The flight camera of a quadcopter hangs between two metal cage plates. Motor vibration must not reach it through any hard contact. This item sits between the camera and the right-hand plate.

Datum: x from the craft's centre plane, y along it with the nose negative, z from the ground, mm.

- Camera side face at x = 10, held by M2 screws from outside the cage.
- Cage plate: inner face at x = 10.5. Forward of y -77 that face is set back by 1.5.
- Screw positions (y, z): tilt axis (-73.2, 22), lower (-67.8, 14.8), upper (-61, 28).
- The plate has a slot 4.4 wide joining the first two positions and a 4.4 round hole at the third. The metal there is 2.4 thick, with a recess 2.6 deep outside it.
- It must stay in the cage when the camera is out, without glue.
- 1,500 a year, outdoors in all seasons.

Silicone stays soft in cold and heat, and it stretches enough to be pushed through a hole, so the insert is one moulded piece with no fixings.

A 0.5 mm sheet fills the gap between camera and cage. On its back stand two plugs that match the cage's openings: one slot-shaped for the two lower screws, one round for the upper. They are 2.4 mm long, as thick as the metal.

Beyond the metal each plug ends in a lip 5.2 mm wide and 0.8 mm thick. The lip's edge is bevelled so that it pushes through the 4.4 mm opening, then spreads in the recess and holds the insert when the camera is out.

Holes of 2 mm run through the plugs. The M2 screws therefore pass inside silicone. On their own, though, their heads miss the part of the lip that the metal backs: an M2 cap head is 3.8 mm wide and the opening 4.4 mm, so a tightened head can sink into the opening, where it is only 0.3 mm from the metal and can touch it. Each screw therefore has an M2 washer 5 mm wide under its head, and is tightened no more than snug. Three washers are packed with each insert. The washer reaches 0.3 mm past the opening's edge on each side, and the 5.2 mm lip keeps it off the cage.

Forward of y -77.2 the sheet has a heel 1.5 mm thick that lies in the cage's set-back.

The model, in build123d:

```python
"""Right camera insert."""

import math
from build123d import *

CAGE_T = 5
M2_TAP = 2
POST_X = 13
CAGE_X = POST_X - CAGE_T / 2  # inner face
CAMERA_W = 20  # a 20 mm micro camera slips between the inserts; the screws of a 19 mm one draw them in
INSERT_T = CAGE_X - CAMERA_W / 2
CAGE_WEB = 2.4
REBATE_Y, REBATE_DEPTH = -77, 1.5  # the inner face is set back at the nose; the insert's heel lies in it
CAMERA_PIVOT, CAMERA_LOW, CAMERA_HIGH = (-73.2, 22), (-67.8, 14.8), (-61, 28)  # M2 camera screws; a micro camera tilts about the first
INSERT_EDGE = [(-82.5, 27, 3), (-72.5, 11.5, 8), (-64.3, 7.8, 3.5), (-54.8, 27, 3), (-67.5, 35.5, 6), (-76, 32, 8)]
PLUG_D, LIP_D, LIP_T = 4.4, 5.2, 0.8  # a 5 mm washer under each screw's head keeps it out of the cage's opening
SEAT_PLAY = 0.2
ACROSS = (1, 0, 0)


def rounded_corner(before, corner, after):
    """Where a corner's arc begins, its middle and where it ends; a sharp corner is one point."""
    at, radius = Vector(*corner[:2]), sum(corner[2:])
    if not radius:
        return [at]
    back, on = [(Vector(*p[:2]) - at).normalized() for p in (before, after)]
    half = math.radians(back.get_angle(on)) / 2
    reach = radius / math.tan(half)
    return [at + back * reach, at + (back + on).normalized() * (radius / math.sin(half) - radius), at + on * reach]


def outline(corners, plane=Plane.XY):
    """A closed outline through corners (x, y) or (x, y, radius)."""
    if sum(a[0] * b[1] - b[0] * a[1] for a, b in zip(corners, corners[1:] + corners[:1])) < 0:
        corners = corners[::-1]
    bends = [rounded_corner(corners[k - 2], corners[k - 1], corners[k]) for k in range(len(corners))]
    edges = []
    for bend, following in zip(bends, bends[1:] + bends[:1]):
        if len(bend) > 1:
            edges.append(Edge.make_three_point_arc(*bend))
        edges.append(Edge.make_line(bend[-1], following[0]))
    with BuildSketch(plane) as shape:
        add(Face(Wire(edges)))
    return shape.sketch


def upright(x):
    return Plane.YZ.offset(x)


def plugs(d, x):
    """The two plugs of a camera insert, d across, on the plane at x."""
    (ay, az), (by, bz) = CAMERA_PIVOT, CAMERA_LOW
    with BuildSketch(upright(x)) as shape:
        SlotCenterPoint(((ay + by) / 2, (az + bz) / 2), (ay, az), d)
        with Locations(CAMERA_HIGH):
            Circle(d / 2)
    return shape.sketch


with BuildPart() as insert:
    extrude(outline(INSERT_EDGE, upright(CAGE_X)), -INSERT_T)
    fillet(insert.faces().sort_by(Axis.X)[0].edges(), INSERT_T / 2)
    heel = split(outline(INSERT_EDGE, upright(CAGE_X)), Plane.XZ.offset(SEAT_PLAY - REBATE_Y), mode=Mode.PRIVATE)
    extrude(heel, REBATE_DEPTH, dir=ACROSS)
    extrude(plugs(PLUG_D, CAGE_X), CAGE_WEB)
    extrude(plugs(LIP_D, CAGE_X + CAGE_WEB), LIP_T)
    chamfer([e for f in insert.faces().group_by(Axis.X)[-1] for e in f.edges()], LIP_T / 2)
    with Locations(upright(CAGE_X)):
        with Locations(CAMERA_PIVOT, CAMERA_LOW, CAMERA_HIGH):
            Hole(M2_TAP / 2)

result = insert.part
```
